An exhaust damper's blade and hand lever need a common shaft, horizontal, in solvent vapour. All positions are from the middle of the blade.

- **Bearings:** two plastic bushes, 12.2 mm bore, each reaching from 221.5 to 229.5 mm. The shaft is pushed in from the lever's end, through both.
- **Blade:** 442 x 98 x 1.5 mm sheet with clearance holes for M4 at 0 and 180 mm to each side. It must lie to one side of the axis so that its weight turns it.
- **Lever:** 3 mm plate, inner face at 231 mm. Its D-shaped hole is 12.35 mm across, with the flat 4.2 mm from the centre, on the blade's side. An M4 screw and wide washer must clamp it without play.

The fan's 240 Pa on the shut blade gives 10 N. Make 40 a year.

Bright 12 mm bar in 304 already fits the bushes, so only the seats need cutting. With 10 N spread over the blade the shaft bends by about 0.1 mm.

A flat 443 mm long, 4 mm from the axis, seats the blade to one side and leaves 10 mm of metal for three M4 threads. It ends where the bushes begin, so the shaft is fully round inside them. A second flat at the lever's end, on the same side and at the same depth, fits the D hole. Both flats and the blade's threads are cut in one set-up, which keeps lever and blade in line.

The shaft is 467 mm long and ends at 233.5 mm, half a millimetre inside the lever's outer face. The washer therefore presses on the lever and not on the shaft. That end has an M4 thread in a 12 mm deep hole. The other end has a 2 mm chamfer that finds the bushes.

The model, in build123d:

```python
"""Damper shaft."""

from build123d import *

THICK = 3
BOX_W = 450
SHAFT_D, SHAFT_FLAT, SHAFT_TAP, SHAFT_LEAD = 12, 4, 12, 2
BLADE_SEAT = 443
BLADE_XS = (-180, 0, 180)
SPACER_L = 6
LEVER_X = -BOX_W / 2 - SPACER_L
SHAFT_L = 2 * (THICK - 0.5 - LEVER_X)
ON = (Align.CENTER, Align.CENTER, Align.MIN)
LEFT = Rot(0, -90, 0)

with BuildPart() as part:
    Cylinder(SHAFT_D / 2, SHAFT_L, rotation=(0, 90, 0))
    chamfer(part.edges().sort_by(Axis.X)[-1], SHAFT_LEAD)  # finds the bushes
    with Locations((0, 0, SHAFT_FLAT)):
        Box(BLADE_SEAT, SHAFT_D, SHAFT_D, align=ON, mode=Mode.SUBTRACT)
    with Locations((LEVER_X - THICK / 2, 0, SHAFT_FLAT)):
        Box(THICK, SHAFT_D, SHAFT_D, align=ON, mode=Mode.SUBTRACT)
    with Locations([(x, 0) for x in BLADE_XS]):
        Hole(4 / 2)
    with Locations(Pos(-SHAFT_L / 2, 0) * LEFT):
        Hole(4 / 2, SHAFT_TAP)

result = part.part
```
